This long thin shaft takes the tool's rotation from a motor at the back of a robot's forearm to a bevel gear in the wrist. All distances run back from the point where the two gear axes cross.

- Bevel gear: Ø6 bore, Ø10.2 hub, from 6 to 11.5 mm, with a shim behind it to 12 mm.
- Ball bearing: Ø8 bore, from 12 to 17 mm.
- Bronze bush: Ø8.03 bore, from 78 to 88 mm.
- Motor coupling: Ø8 bore with a slot for a 3 × 3 × 8 key; its mouth is at 444 mm, and the motor's own shaft ends inside it at 456 mm.

Between these the shaft runs in a tube of at least Ø9 bore. It carries 0.32 N m at up to 4,300 rpm and must be free to slide in the coupling. 300 a year.

Whirling is the risk, not strength. The longest free span, from coupling to bush, is 356 mm. An 8 mm steel bar with simply held ends whirls there at about 7,700 rpm, against 4,300 in use. The torque gives only 8 MPa in the 6 mm end.

So it is 42CrMo4 bar, 448 mm long, bought a little over 8 mm thick, since the bearing's seat is thicker than the body. The ends are turned and milled, and the body and both seats are ground to size. The body is Ø7.98: it slides in bush and coupling and has at least 0.5 mm of air in the tube. The last 6 mm before the shoulder are Ø8.004, a close seat for the bearing.

The gear goes on a Ø6.022 seat, a press fit, since a key would weaken so thin an end. The shoulder behind it backs the shim. At the motor's end a key seat, 3 wide and 1.8 deep, is open to the end, and the shaft stops 2 mm short of the motor's.

The part in CadQuery (millimetres):

```python
"""Inner shaft. z runs forward along the forearm; the gear axes cross at z = 475, from which the brief measures back."""

import cadquery as cq

FOREARM_LENGTH = 475
LEAD_IN = 0.5
GEAR_PRESS = 0.022  # between ground faces
MOTOR_SHAFT_LENGTH = 25
LEDGE_X = 35
SPACER_LENGTH = 36
REAR_PLATE = 5
J6_MOTOR_X = LEDGE_X - SPACER_LENGTH - REAR_PLATE
INNER_SHAFT = 8
SMALL_JOURNAL = INNER_SHAFT + 0.004  # k5
SMALL_BEVEL_BORE = 6
SMALL_BEVEL_HUB = 12
SHAFT_TIP = 6
INNER_SHAFT_X = (J6_MOTOR_X + MOTOR_SHAFT_LENGTH + 2, FOREARM_LENGTH - SHAFT_TIP)
KEY = 3
KEY_DEPTH = 1.8
KEY_END = INNER_SHAFT_X[0] + 9

(start, end), shoulder = INNER_SHAFT_X, FOREARM_LENGTH - SMALL_BEVEL_HUB
body_r = (INNER_SHAFT - 0.02) / 2
journal_r = SMALL_JOURNAL / 2
tip_r = (SMALL_BEVEL_BORE + GEAR_PRESS) / 2

# A shaft of steps, chamfered at both ends
shaft = (
    cq.Workplane("XZ")
    .polyline([
        (0, start),
        (body_r - LEAD_IN, start),
        (body_r, start + LEAD_IN),
        (body_r, shoulder - 6),
        (journal_r, shoulder - 6),
        (journal_r, shoulder),
        (tip_r, shoulder),
        (tip_r, end - LEAD_IN),
        (tip_r - LEAD_IN, end),
        (0, end),
    ])
    .close()
    .revolve(360, (0, 0), (0, 1))
)

# Key seat, open at the rear end of the shaft
key_seat = (
    cq.Workplane("YZ", origin=(INNER_SHAFT / 2 - KEY_DEPTH, 0, start))
    .slot2D(2 * (KEY_END - start), KEY, 90)
    .extrude(4)
)

result = shaft.cut(key_seat)
```
